Pupils change six AA cells through the open rear of a flat box, and this part closes it. Heights are from the box's inner floor, depths inward from its rear edge, and sideways from its middle.

- Opening: 87.6 mm wide. The lid's skirt hangs down to 16.1 mm; its inner face is 1.7 mm deep, with 2 mm of height free behind it. The side walls meet the floor with a 0.7 mm radius.
- A sprung catch in the floor, 6 mm wide and 0.8 mm high, stands just outside the rear edge. A thumb pushes it down.
- Four ribs on the floor, 3.5 mm high, end 2.9 mm deep. They stop the part's foot from swinging further in when the box is empty.
- The part carries three contact strips, 27.6 x 8 x 0.3 mm with a 1.7 mm hole, centred 29 mm apart at a height of 7.15 mm. Their faces lie 2.8 mm deep.
- Each cell pushes outward with 4.7 N, 28 N in all.
- It comes off fully, without tools.
- 10,000 a year.

With a catch only at the floor, the top needs hooks. Four tabs, 1.1 mm thick and 1.7 mm high, hook behind the skirt. The hatch goes in tilted, tabs first, and its foot swings in over the catch. The top edge is bevelled by 35 degrees to allow that swing.

The cells push 7.15 mm up, so the catch takes about 16 N and the tabs 12 N. The foot clears the floor by 0.1 mm and overlaps the catch by 0.7 mm. The plate is 2.8 mm thick, from the rear edge to the contacts' faces. Its lower corners are far from the catch and may bow outward; that is to be measured.

Each contact lies in a bed 0.3 mm deep, flush with the plate, and is held by a 1.6 mm peg whose end is melted to a 2.6 mm head. ABS moulds accurately and stakes well. The sides have 0.1 mm of play, and the lower corners are bevelled 0.7 mm to clear the box's radius.

The model, in build123d:

```python
"""Cell hatch. Built on the box's origin: the middle of its underside, 6.7 below the inner floor and 30 inward from the rear edge; y points rearward, z up. Its tabs hook behind the lid's skirt, and its foot swings in over the latch."""

from math import radians, tan
from build123d import *

PLAY = 0.2  # clearance of moulded running fits
BOX = (91, 60)
BOX_HIGH = 22.8
LID_HIGH = 3.5
BOX_WALL = 1.5
BOX_FLOOR = (5.4, 6.7)
BOX_ROOT_R = 0.7
CELL_D, CELL_LONG, CELL_PITCH = 14.3, 50.3, 14.5
CELL_Z = BOX_FLOOR[1] + CELL_D / 2
CELL_SPRING_LONG = 3.5
CONTACT_THICK = 0.3
CONTACT_HIGH = 8
CONTACT_FRONT = -26.6  # the faces of the front contacts
CONTACT_REAR = CONTACT_FRONT + CELL_LONG + CELL_SPRING_LONG
POST_WEB = 1.4
STAKE_D = 1.6
STAKE_HEAD = (2.6, 0.45)
HATCH_GAP, HATCH_SWING, HATCH_TABS = 0.1, 35, [(8.5, 13.5), (37.5, 42)]
X = Vector(1, 0, 0)
Y = Vector(0, 1, 0)
UP = (Align.CENTER, Align.CENTER, Align.MIN)
DOWN = (Align.CENTER, Align.CENTER, Align.MAX)


def facing(point, z_dir, x_dir):
    return Plane(origin=point, x_dir=x_dir, z_dir=z_dir).location


class Outline(BaseSketchObject):
    """A polygon by its corners, in either order."""

    def __init__(self, *corners, mode=Mode.ADD):
        turn = sum(a[0] * b[1] - a[1] * b[0] for a, b in zip(corners, corners[1:] + corners[:1]))
        super().__init__(Face(Wire.make_polygon(corners if turn > 0 else corners[::-1])), mode=mode)


class Cuboid(BasePartObject):
    """A box by its faces."""

    def __init__(self, x0, x1, y0, y1, z0, z1, mode=Mode.ADD):
        super().__init__(Solid.make_box(abs(x1 - x0), abs(y1 - y0), abs(z1 - z0), Plane((min(x0, x1), min(y0, y1), min(z0, z1)))), mode=mode)


def corners(x, y):
    return [(a * x, b * y) for a in (-1, 1) for b in (-1, 1)]


BRIDGES = [(-CELL_PITCH, -1), (CELL_PITCH, -1), (-2 * CELL_PITCH, 1), (0, 1), (2 * CELL_PITCH, 1)]  # x, and the end of the box
BRIDGE_WIDE = 2 * CELL_PITCH - POST_WEB
BOX_INSIDE = (BOX[0] - 2 * BOX_WALL - 0.4, BOX[1] - 2 * BOX_WALL - 0.4)  # at the floor
LID_CEILING = BOX_HIGH + LID_HIGH - BOX_WALL
HATCH_HINGE = (BOX_INSIDE[1] / 2, BOX_HIGH)  # the inner edge of the lid's rear skirt, as (y, z)
staked = True

(hinge_y, hinge_z), rear, foot = HATCH_HINGE, BOX[1] / 2, BOX_FLOOR[1] + HATCH_GAP
pegs = [(x, CELL_Z) for x, end in BRIDGES if end > 0]
with BuildPart() as hatch:
    with BuildSketch(Plane.YZ):
        Outline((CONTACT_REAR, foot + 0.6), (CONTACT_REAR + 0.6, foot), (rear, foot), (rear, hinge_z - HATCH_GAP - (rear - hinge_y) * tan(radians(HATCH_SWING))),
                (hinge_y, hinge_z - HATCH_GAP), (CONTACT_REAR, hinge_z - HATCH_GAP))
    extrude(amount=BOX_INSIDE[0] / 2 - HATCH_GAP, both=True)
    with BuildSketch(Plane.XZ.offset(-rear)):  # its lower corners clear the roots of the box's walls
        for side in (-1, 1):
            with Locations((side * (BOX_INSIDE[0] / 2 - HATCH_GAP), foot)):
                Outline((0, 0), (0, BOX_ROOT_R), (-side * BOX_ROOT_R, 0))
    extrude(amount=rear - CONTACT_REAR, mode=Mode.SUBTRACT)
    for side in (-1, 1):
        for inner, outer in HATCH_TABS:
            Cuboid(side * inner, side * outer, CONTACT_REAR, hinge_y, hinge_z - HATCH_GAP, LID_CEILING - 2 * PLAY)
    with BuildSketch(Plane.XZ.offset(-CONTACT_REAR)):  # beds for the contacts
        with Locations(*pegs):
            Rectangle(BRIDGE_WIDE + PLAY / 2, CONTACT_HIGH + PLAY / 2)
    extrude(amount=-CONTACT_THICK, mode=Mode.SUBTRACT)
    with Locations(*[facing((x, CONTACT_REAR, z), -Y, X) for x, z in pegs]):
        Cylinder(STAKE_D / 2, CONTACT_THICK, align=DOWN)
        if staked:
            Cylinder(STAKE_HEAD[0] / 2, STAKE_HEAD[1], align=UP)
        else:
            Cylinder(STAKE_D / 2, STAKE_HEAD[1] * (STAKE_HEAD[0] / STAKE_D) ** 2, align=UP)

result = hatch.part
```
